Two circuit boards in a toy quadcopter are stacked with a 6.0 mm gap, and this piece keeps them apart, holds the lower one down and carries the upper. From the boards' common centre, with z = 0 on the lower board's top, both have 1.5 mm holes at x = ±13.2, y = ±6.8. Screws of 1.2 mm pass down through both boards at (13.2, -6.8) and (-13.2, 6.8). At the other two holes, 1.3 mm pegs from the body rise to z = 1.2; the upper board, 0.6 mm thick, has nothing else to locate it. A pressure sensor at (0, -5.4) needs a backing at z = 4.5 for a 5 mm square foam. Other parts under it stand up to 3.4 mm high. Mass matters, and 50,000 are wanted a year.

Four legs at the holes do the main work; the plate only joins them and backs the foam. The legs are 2.9 mm across and fill the 6.0 mm gap, so the screws clamp a solid stack. Two have 1.4 mm holes for the screws. The other two have 1.5 mm sockets for the body's pegs below, and 1.3 mm pegs on top that locate the upper board.

The plate is 0.7 mm thick with its underside at z = 4.5, which clears the tallest part by 1.1 mm. Two large windows save mass and leave a 1.5 mm rim and a 3 mm bar down the middle. The foam sticks to the bar and the front rim.

PA6 is stiff enough at this thickness and stands the boards' warmth. The injection mould parts on the plate's underside, and the legs taper away from it both ways, so two plain halves form it.

The part in build123d (millimetres):

```python
"""Tray. Holds the flight board (the lower one) down and carries the video board. Here z = 0 lies 2.1 mm above the flight board's top."""

import math
from build123d import *

DRAFT = 1
LEAD_IN = 0.3
PLAY = 0.2  # between pieces that must pass each other
MOUNT_X, MOUNT_Y = 13.2, 6.8  # the boards' four mounts
SCREW_MOUNTS = ((MOUNT_X, -MOUNT_Y), (-MOUNT_X, MOUNT_Y))  # a screw goes down through both boards and the tray
PEG_MOUNTS = ((MOUNT_X, MOUNT_Y), (-MOUNT_X, -MOUNT_Y))  # pegs locate them
MOUNT_PEG_D = 1.3
MOUNT_HOLE = MOUNT_PEG_D + PLAY
CLEAR_D = 1.4
POST_DRAFT = 0.6
FLIGHT_Z, FLIGHT_T = -2.7, 0.6
FLIGHT_TOP = FLIGHT_Z + FLIGHT_T
VIDEO_Z, VIDEO_T = 3.9, 0.6
VIDEO_TOP = VIDEO_Z + VIDEO_T
TRAY_Z, TRAY_T, LEG_D, TRAY_BAR, TRAY_RIM = 2.4, 0.7, 3, 3, 1.5


def pin(d, z0, z1, draft=DRAFT):
    """A drafted round pin, d across at z0, that narrows toward z1."""
    with BuildPart() as solid:
        with BuildSketch(Plane.XY.offset(z0)):
            Circle(d / 2)
        extrude(amount=z1 - z0, taper=draft)
    return solid.part


def peg(d, z0, z1):
    """A straight peg that stands on z0, with a lead-in at its tip."""
    with BuildPart() as solid:
        with Locations((0, 0, (z0 + z1) / 2)):
            Cylinder(d / 2, abs(z1 - z0))
        chamfer(solid.edges().group_by(Axis.Z)[-1 if z1 > z0 else 0], LEAD_IN)
    return solid.part


def socket_hole(d, z0, z1, lead=LEAD_IN):
    """The room of a straight hole from z0 to z1, with a lead-in at z0."""
    with BuildPart() as solid:
        with BuildSketch(Plane.XZ):
            Polygon((0, z0), (d / 2 + lead / 2, z0), (d / 2, z0 + math.copysign(lead, z1 - z0)), (d / 2, z1), (0, z1), align=None)
        revolve(axis=Axis.Z)
    return solid.part


def tray_skin():
    with BuildPart() as skin:
        with BuildSketch(Plane.XY.offset(TRAY_Z)):
            RectangleRounded(2 * MOUNT_X + LEG_D, 2 * MOUNT_Y + LEG_D, LEG_D / 2)
            window = MOUNT_X + LEG_D / 2 - TRAY_RIM - TRAY_BAR / 2
            with GridLocations(TRAY_BAR + window, 0, 2, 1):
                RectangleRounded(window, 2 * MOUNT_Y + LEG_D - 2 * TRAY_RIM, LEG_D / 2, mode=Mode.SUBTRACT)
        extrude(amount=TRAY_T)
        with Locations(*SCREW_MOUNTS, *PEG_MOUNTS):
            add(pin(LEG_D - PLAY / 2, TRAY_Z, FLIGHT_TOP, POST_DRAFT))
            add(pin(LEG_D - PLAY / 2, TRAY_Z, VIDEO_Z))
        with Locations(*PEG_MOUNTS):
            add(peg(MOUNT_PEG_D, VIDEO_Z, VIDEO_TOP + 2 * LEAD_IN))
    return skin.part


with BuildPart() as tray:
    add(tray_skin())
    with Locations(*SCREW_MOUNTS):
        add(socket_hole(CLEAR_D, VIDEO_Z, FLIGHT_TOP), mode=Mode.SUBTRACT)
    with Locations(*PEG_MOUNTS):
        add(socket_hole(MOUNT_HOLE, FLIGHT_TOP, TRAY_Z), mode=Mode.SUBTRACT)

result = tray.part
```
